- A wheel arm swings 62° on this pin, which must neither turn nor creep out of its plastic bracket.
- Distances run from the seat under the pin's outer end, in the direction of insertion.
- Bracket bores of 3.07 mm: 0 to 4, 6.65 to 9.35 and 32.75 to 35.25 mm.
- Arm barrel: 9.55 to 32.55 mm, bore 3.15 mm, bearing on 8.2 mm at each end; between these lands the bore narrows to 3.08 mm in the middle.
- Before the seat there is a recess 4.2 mm wide and at least 3 mm deep.
- Loads: 74 N on each barrel land from side force; a short blow taken as 420 N, shared by both ends of the barrel.
- Household dust; no oiling in service.
- It goes in from one side with an arbor press. 200,000 a year.

One push from one side has to locate and hold the pin, so it gets a head and a knurl, both quick to form on cold-headed 20MnB4 steel wire.

The shank is 3 mm, which slides through the 3.07 mm bores and leaves the arm 0.15 mm of play at the barrel's ends and 0.08 mm in its middle. The blow puts 210 N across each end: 210 / 7.07 mm² = 30 MPa in shear, little for steel. Bending is the harder test: from the middle of a barrel land to the middle of the bracket bore beside it is 5.65 mm, and 210 × 5.65 / 2.65 mm³ = 448 MPa. Plain drawn C10C yields at some 300 to 400 MPa, and the blow could leave it bent. The pin is therefore quenched and tempered after forming, to a yield strength of at least 640 MPa, 1.4 times that stress.

The 3.8 mm head, 1.2 mm high, stops on the seat and stays inside the recess. Directly under it, 4 mm of knurl measures 3.12 mm over the crests, 0.05 mm more than the first bore. Only that bore is gripped, so the knurl never has to pass through the barrel.

At 36 mm the pin comes 0.75 mm out of the last bore, so that bore is filled almost to its end. A 0.9 mm long taper at the tip finds the holes in turn.

The model, in CadQuery:

```python
"""Hinge pin, 20MnB4, quenched and tempered after forming to a yield strength of at least 640 MPa. z = 0 is the seat under the head; the pin goes in toward -z, so the brief's distances are negative here. The knurl is drawn as a plain cylinder over its crests."""

import cadquery as cq

LEAD_IN = 0.3
HINGE_D, HINGE_L, HINGE_HEAD_D, HINGE_HEAD_H, HINGE_KNURL_D, HINGE_KNURL_L = 3, 36, 3.8, 1.2, 3.12, 4  # beyond the head


def hinge_pin_profile():
    r, knurl, head = HINGE_D / 2, HINGE_KNURL_D / 2, HINGE_HEAD_D / 2
    return [(0, -HINGE_L), (r - 1.5 * LEAD_IN, -HINGE_L), (r, -HINGE_L + 3 * LEAD_IN), (r, -HINGE_KNURL_L - LEAD_IN), (knurl, -HINGE_KNURL_L), (knurl, 0),
            (head, 0), (head, HINGE_HEAD_H - LEAD_IN), (head - LEAD_IN, HINGE_HEAD_H), (0, HINGE_HEAD_H)]


pin = (
    cq.Workplane("XZ")
    .polyline(hinge_pin_profile())
    .close()
    .revolve(360, (0, 0, 0), (0, 1, 0))
)

result = pin
```
